- Joins four parallel coils of one motor phase to its supply wire.
- Current: 11.5 A continuous, 52 A for 1 s.
- Datum: motor axis; angles in the ring's own tray.
- Tray: 91.2 mm inside diameter, 1.6 mm deep. A 2 mm round nose stands at radius 45.6, 8°.
- Coil leads to join: 1.4 mm thick, at radius 38.1, at -4.5° and every 90° from there.
- Supply wire to join: 2.5 mm² conductor at radius 38, 195°.
- Other phases' leads pass at radius 38.1, 4.5° either side of every 30°. Keep 2 mm of resin between them and this piece.
- Other phases' supply wires, 2.8 mm thick with their insulation, can pass at radius 38, 135° and 165°; the thermal switch's two 1.2 mm leads at radius 38, 225°, 255° or 285°. This piece, the same in all three trays, must clear them all.
- Joints are soldered, then everything is potted; up to 155 °C.
- 4,500 a year, the same piece for all three phases.

Foreign leads pass at radius 38, so the conductor runs outside them and reaches in only where it has a joint. Its bore is 83 mm, which leaves 2.7 mm to the nearest foreign coil lead, and 41.5 - 38 - 1.4 = 2.1 mm to the insulation of the other phases' supply wires. The outside is 90.8 mm, with 0.2 mm play in the tray.

The band is 3.9 mm wide and 1.5 mm thick. At the notch for the tray's nose about 2.9 mm of width remains. Even with all the current on one side, that is 11.5 / (2.9 × 1.5) = 2.6 A/mm².

Four tabs, 3.6 mm wide, have 1.5 mm holes for the coil leads. A fifth, 4.6 mm wide, has a 2.2 mm hole for the supply wire.

It is flat, so it is laser cut from copper sheet without a press tool, tumbled to take off the edges, and tinned for soldering.

The model, in CadQuery:

```python
"""Phase ring."""

import math
import cadquery as cq

TEETH = 12
TOOTH_STEP = 360 / TEETH
LEAD_HOLE = 1.5
LEAD_AT = (38, 3)
BUS_T, BUS_ID, BUS_OD = 1.5, 83, 90.8  # connection rings
TAB_W, TERMINAL_W, TERMINAL_R, TERMINAL_HOLE, TERMINAL_ANGLE = 3.6, 4.6, 38, 2.2, 6.5 * TOOTH_STEP
CARRIER_OD = 93.6
RIM_W = 1.2
NOSE_D, NOSE_PLAY, NOSE_ANGLE = 2, 0.15, 8  # it clocks the ring in its carrier


def polar(radius, degrees):
    return radius * math.cos(math.radians(degrees)), radius * math.sin(math.radians(degrees))


def turn(point, degrees):
    return polar(math.hypot(*point), math.degrees(math.atan2(point[1], point[0])) + degrees)


LEADS = [(LEAD_AT[0], -LEAD_AT[1]), LEAD_AT]  # start and finish


def ring_tabs():
    """Each tab of a connection ring: the place of its hole, its width and the hole's size."""
    return [(turn(LEADS[0], 90 * k), TAB_W, LEAD_HOLE) for k in range(4)] + [(polar(TERMINAL_R, TERMINAL_ANGLE), TERMINAL_W, TERMINAL_HOLE)]


NOSE_AT = polar(CARRIER_OD / 2 - RIM_W, NOSE_ANGLE)


def ring_blank(tabs, outer):
    blank = cq.Workplane("XY").circle(outer / 2).circle(BUS_ID / 2).extrude(BUS_T)
    for hole, width, _ in tabs:
        inner, root = math.hypot(*hole), BUS_ID / 2 + 1
        tab = (
            cq.Workplane("XY")
            .center((inner + root) / 2, 0)
            .slot2D(root - inner + width, width)
            .extrude(BUS_T)
            .rotate((0, 0, 0), (0, 0, 1), math.degrees(math.atan2(hole[1], hole[0])))
        )
        blank = blank.union(tab)
    return blank


def connection_ring(tabs):
    ring = ring_blank(tabs, BUS_OD)
    ring = ring.cut(cq.Workplane("XY").moveTo(*NOSE_AT).circle(NOSE_D / 2 + NOSE_PLAY).extrude(BUS_T))
    for hole, _, d in tabs:
        ring = ring.cut(cq.Workplane("XY").moveTo(*hole).circle(d / 2).extrude(BUS_T))
    return ring


def make_phase_ring():
    return connection_ring(ring_tabs())


result = make_phase_ring()
```
